Near its point, a grapple tine's shell has a last fold of 18 degrees. A thick digging tip ends just above the fold on one side of the shell, and two ribs begin there, still shallow. The shell alone is too weak at this line and needs reinforcing on its load side.

Datum: the fold line.
- Shell: 4 mm wear plate, 134 mm wide at the fold. It widens to about 198 mm at 42 mm above the fold, and narrows to 84 mm at 26 mm below it. The load side is the hollow side of the fold.
- Bending: up to 6.9 kN at the point, square to the face, 66 mm below the tip's top edge.
- There must be room for a weld all round.
- Stones slide over it.

400 a year.

With the shell alone, the line at the tip's top edge would see 6,900 × 66 / (134 × 4² / 6) = 1,270 MPa. A 6 mm plate on it makes 10 mm together. Over its 118 mm width at the fold, and acting as one plate, that gives 6,900 × 66 / (118 × 10² / 6) = 230 MPa.

So the part is a 6 mm S355 plate, laser cut and folded once by 18 degrees to lie in the shell's fold. S355 is enough, since this piece adds strength and isn't the cutting edge.

It reaches 42 mm up from the fold, to where the ribs have grown deeper, and 26 mm down behind the tip. The outline tapers from 134 mm at the top to 118 mm at the fold and 70 mm at the lower end. It stays almost 5 mm or more inside the shell's edges, which is the room for the weld all round.

The model, in CadQuery:

```python
"""Tip doubler. Welded all round inside the shell's last fold, it carries the tip's bending up to where the ribs are deep.

The origin is the middle of its upper edge, on the face that lies against the shell. X runs down the tine, with the fold line at X = 42; the plate lies under Z = 0.
"""

from math import radians, tan
import cadquery as cq

TINE_HALF = 67
SKIN_BEND_R = 8
SHELL_FACETS = [(235, 3, 188), (94, -35, 179), (146, -72, TINE_HALF), (61, -90, 6)]
DOUBLER_T = 6
DOUBLER_FACETS = [(42, SHELL_FACETS[2][1], 59), (26, SHELL_FACETS[3][1], 35)]


def flats(facets, thickness, radius):
    """Each facet's flat length between its bends, and the angle of the bend that follows."""
    bends = [a[1] - b[1] for a, b in zip(facets, facets[1:])] + [0]
    setbacks = [0] + [(radius + thickness) * tan(radians(bend / 2)) for bend in bends]
    return [(facet[0] - setbacks[i] - setbacks[i + 1], bends[i]) for i, facet in enumerate(facets)]


half = TINE_HALF
facets = DOUBLER_FACETS
thickness = DOUBLER_T
radius = SKIN_BEND_R

face = cq.Workplane("XY")
plate = cq.Workplane("XY")
for (length, bend), (_, _, end) in zip(flats(facets, thickness, radius), facets):
    plate = plate.union(
        face.polyline([(0, -half), (length, -end), (length, end), (0, half)])
        .close()
        .extrude(-thickness)
    )
    if bend:
        plate = plate.union(
            face.transformed(offset=(length, 0, 0), rotate=(0, 90, 0))
            .moveTo(thickness / 2, 0)
            .rect(thickness, 2 * end)
            .revolve(bend, (thickness + radius, 0), (thickness + radius, 1))
        )
        face = face.transformed(
            offset=(length, 0, -thickness - radius), rotate=(0, bend, 0)
        ).transformed(offset=(0, 0, thickness + radius))
        half = end

result = plate
```
